The rear cover of a servo motor closes on a cast housing, and this piece keeps dust and splashes out of the joint. Coordinates are from the motor's axis, seen from the cover toward the housing, with x to the right and y up; everything repeats after 180°.

- Gap between housing and cover: 1 mm, fixed by metal stops.
- Outer edge of the land: 95.3 square, corners recessed with R7.8 to leave lobes 59.3 wide.
- Notches in it: 4.3 round screw heads, 7 across, at (43.3, 25) and every 90°; stops reaching 3.9 round (42.5, −24).
- Inner edge, through (35.3, −26.3), (35.3, −16.8), (44.3, −16.8), (44.3, 17.8), (36.2, 17.8), (36.2, 26.3), (26.3, 26.3), (26.3, 44.3), (−17.8, 44.3), (−17.8, 36.2), (−26.3, 36.2), (−26.3, 26.3); corners R2 to R5.6.
- The cover's two screws must close it without bending it.
- About 115 °C; the cover is opened for service; 20,000 a year.

Only two screws close a long joint, so the seal has to be soft. Solid rubber would push the cover up between them. I use closed-cell silicone foam, which also bears the heat, with an adhesive back that keeps it on the housing when the cover comes off.

It is 1.5 mm thick as cut, and the 1 mm gap squeezes it by a third. The inner edge follows the land's. The outer edge stays 0.15 mm inside the land and 0.7 mm off the stops. A steel-rule die holds soft foam to about ±0.5 mm, so at 0.2 mm off the stops foam could get 0.3 mm under the metal contact and hold the cover up; 0.7 mm covers the die's error with 0.2 mm over. Round the screw heads it reaches 0.4 mm over the notches. The ring is 2.6 mm wide at its narrowest, beside the stops.

A steel-rule die cuts it in one piece, so there is no butt joint to leak.

The model, in CadQuery:

```python
"""Cover gasket. Its adhesive face is at z = 0, on the housing; z points to the cover."""

import math
import cadquery as cq

FRAME = 96
LOBE = 60
EDGE_R = 2.5
RECESS_R = 7.5
FOAM_T = 1.5
HOUSING_SCREW_AT = (43.3, 25)
HOUSING_SCREW_ROOM = 4.3
COVER_SCREW_AT = (42.5, -24)
SCREW_BOSS = (36.2, 17.8)
HOUSING_WALL, COVER_BOSS_R, COVER_STOP_R = 3.7, 7.2, 3.9


def turned(x, y, angle):
    c, s = math.cos(math.radians(angle)), math.sin(math.radians(angle))
    return x * c - y * s, x * s + y * c


def swung(corners, angle):
    return [(*turned(x, y, angle), radius) for x, y, radius in corners]


def around(corners, count):
    return [c for k in range(count) for c in swung(corners, 360 * k / count)]


def arc_end(corner, neighbour):
    """Where the rounding of a square corner meets the side to its neighbour."""
    (x, y, radius), (u, v, _) = corner, neighbour
    t = radius / math.hypot(u - x, v - y)
    return x + t * (u - x), y + t * (v - y)


def figure(corners):
    """A closed outline through square corners (x, y, radius)."""
    outline = cq.Workplane("XY").moveTo(*arc_end(corners[-1], corners[0]))
    for k, corner in enumerate(corners):
        before, after = corners[k - 1], corners[(k + 1) % len(corners)]
        outline = outline.lineTo(*arc_end(corner, before)).tangentArcPoint(arc_end(corner, after), relative=False)
    return outline.close()


def housing_room_corners():
    """The room in housing and cover follows the outside, round the bosses of their screws."""
    side, lobe, (x, y) = FRAME / 2 - HOUSING_WALL, LOBE / 2 - HOUSING_WALL, SCREW_BOSS
    boss_x, boss_y = COVER_SCREW_AT[0] - COVER_BOSS_R, COVER_SCREW_AT[1] + COVER_BOSS_R
    rest = [(side, y, 2), (x, y, 4), (x, lobe, 2), (lobe, lobe, 5.6)]
    return around([(boss_x, -lobe, 2), (boss_x, boss_y, 4), (side, boss_y, 2), *rest, *swung([(side, -lobe, 2.5), *rest], 90)], 2)


def cover_gasket_corners():
    """The outline of the housing's rear face, which steps round the heads of the housing screws and round the cover's stops."""
    inset, head, stop = 0.5, HOUSING_SCREW_ROOM - 0.4, COVER_STOP_R + 0.7  # off the stops by more than a steel-rule die's error in soft foam
    side, lobe, (x, y), (u, v) = FRAME / 2 - inset, LOBE / 2 - inset, HOUSING_SCREW_AT, COVER_SCREW_AT
    rest = [(side, y - head, 0.5), (x - head, y - head, head - 1.5), (x - head, lobe, 0.5), (lobe, lobe, RECESS_R + inset)]
    # The first corner is rounded less, as the recess's arc ends close beside it
    return around([(u - stop, -lobe, 0.3), (u - stop, v + stop, stop - 1.5), (side, v + stop, 0.5), *rest, *swung([(side, -lobe, EDGE_R - inset), *rest], 90)], 2)


room = figure(housing_room_corners()).extrude(FOAM_T)
gasket = figure(cover_gasket_corners()).extrude(FOAM_T).cut(room)

result = gasket
```
